A gripper beam for 500 kg engine blocks has two long members side by side. Design the front one; it also carries the valve, a distributor and three covers.

Datum: the tool axis; x along the beam, z up from the tool flange, y rearward.
- Ends at x = −990 and 640, closed by welded plates.
- Top at z = −105, welded to a pad over x = ±140. Underside at z = −225, where a 40 mm wide rail seat is welded on at y = −98.
- Front face at y = −128. A cylinder needs the room behind y = −50.
- M5 threads in the front: x = −666, −324, −101, 106, 164, 456 at z = −135 and −172; x = −495 at z = −130 and −190; x = 335 at z = −120 and −180. Valve and distributor are 74 mm high.

Half the block hangs near x = −590, half near 540; double it for hard stops. 400 a year.

The faces that the neighbours need are flat, parallel and long, so this is a length of rectangular hollow section, 60 × 120 × 5 mm in S235, sawn to 1,630 mm. A welded box would cost four seams and would warp under the rail.

The 60 mm width centres the section on the rail, and its inner face at y = −68 stays 18 mm clear of the cylinder's room. Between the 8 mm corners the front is flat over 104 mm, enough for the 74 mm units.

In a hard stop this tube carries 2.45 kN at 450 mm from the edge of the top pad: 1.1 kNm. With a section modulus of about 49 cm³ that is some 22 MPa, and the tube sags about 0.1 mm under the load. Stiffness for the rail, not strength, is what the depth buys.

The 5 mm wall holds six turns of an M5 thread, so the sixteen holes are tapped straight into it, in a jig.

CAD program (FreeCAD, mm):

```python
"""Front tube."""

import FreeCAD as App
import Part
from FreeCAD import Vector

BEAM_LEFT, BEAM_RIGHT, BEAM_TOP, BEAM_UNDER, BEAM_HALF = -990, 640, -105, -225, 128
TUBE_WIDE, TUBE_WALL, TUBE_ROUND = 60, 5, 8


def rounded_bar(inset):
    """A bar along x, inset from the outside of the tube, with its long edges rounded."""
    length = BEAM_RIGHT - BEAM_LEFT
    bar = Part.makeBox(
        length,
        TUBE_WIDE - 2 * inset,
        BEAM_TOP - BEAM_UNDER - 2 * inset,
        Vector(BEAM_LEFT, -BEAM_HALF + inset, BEAM_UNDER + inset),
    )
    long_edges = [e for e in bar.Edges if abs(e.Length - length) < 1e-6]
    return bar.makeFillet(TUBE_ROUND - inset, long_edges)


# Left and right side of each cover
COVERS = {
    "Distributor cover": (-650, -340),
    "Cable cover": (-85, 90),
    "Valve cover": (180, 440),
}
VALVE, DISTRIBUTOR = (335, -150), (-495, -160)

# Covers, valve and distributor: M5 through the front wall
TAP_D, TAP_DEPTH = 5, TUBE_WALL + 3
holes = [(x, z) for left, right in COVERS.values() for x in (left - 16, right + 16) for z in (-135, -172)]
holes += [(x, z + dz) for x, z in (VALVE, DISTRIBUTOR) for dz in (-30, 30)]

tube = rounded_bar(0).cut(rounded_bar(TUBE_WALL))
drills = [
    Part.makeCylinder(TAP_D / 2, TAP_DEPTH + 3, Vector(x, -BEAM_HALF - 3, z), Vector(0, 1, 0))
    for x, z in holes
]

result = tube.cut(drills)
Part.show(result)
```
